A cast aluminium hinge bracket is clamped to a waffle baker's wall by fixings that start inside the bracket, and this part holds them. From the bracket's mounting face, its base is 3 mm thick. Above the base lies a pocket 38 mm wide between two ears, with 0.7 mm fillets at the foot, running from 29.5 mm below the reference point to 31 mm above. A bar crosses the pocket 21 mm above the mounting face, so everything must slide in beneath it. The base has four 5.5 mm holes at ±11 mm, 21.5 mm below and 23.5 mm above the reference. Between the lower and the upper pair the base is open across the pocket's whole width, from 15.4 mm below the reference to 3.4 mm above, so only the strips below and above that opening can bear a load. Behind it come 2.7 mm of sheet and M5 nuts 6.2 mm high, tightened from the far side where nobody can hold the other end. A shove on the lid pulls about 310 N on one pair. It gets greasy and wet; 4,000 a year.

Threads cut in the 3 mm base would have fewer than four turns of M5 in aluminium, and loose bolts would spin under the nuts. One plate with four clinched M5 studs solves both: the studs cannot turn, and the plate spreads their 310 N over the casting.

It is 1.5 mm stainless 304, 36.4 × 59.4 mm, with 5 mm holes for the studs and 7.2 mm from each hole's centre to the edge. The width leaves 0.8 mm beside each ear, just clear of the fillets.

The slot under the bar is 18 mm high, so studs 16 mm long can slide in and then drop through the base. They pass through 7.2 mm of plate, base and sheet, and 8.8 mm is left for the 6.2 mm nut. The outline is a plain laser-cut rectangle with 1 mm corners, tumbled to take off the burr.

The part in FreeCAD (millimetres):

```python
"""Stud plate.

z = 0 is its underside, which lies on the base, 3 mm above the mounting face; the studs point to -z.
y runs up the wall from the reference point.
"""

import FreeCAD as App
import Part
from FreeCAD import Vector

STUD_X, STUD_S, STUD_EDGE = 11, (-21.5, 23.5), 7.2
STUDS = [(x, s) for x in (-STUD_X, STUD_X) for s in STUD_S]
STUD_PLATE_T = 1.5

plate = Part.makeBox(
    2 * (STUD_X + STUD_EDGE),
    STUD_S[1] - STUD_S[0] + 2 * STUD_EDGE,
    STUD_PLATE_T,
    Vector(-STUD_X - STUD_EDGE, STUD_S[0] - STUD_EDGE, 0),
)
corners = [e for e in plate.Edges if abs(e.tangentAt(e.FirstParameter).z) > 0.99]
plate = plate.makeFillet(1, corners)

holes = [
    Part.makeCylinder(2.5, STUD_PLATE_T, Vector(x, s, 0))  # M5 clinch studs
    for x, s in STUDS
]
result = plate.cut(holes)
Part.show(result)
```
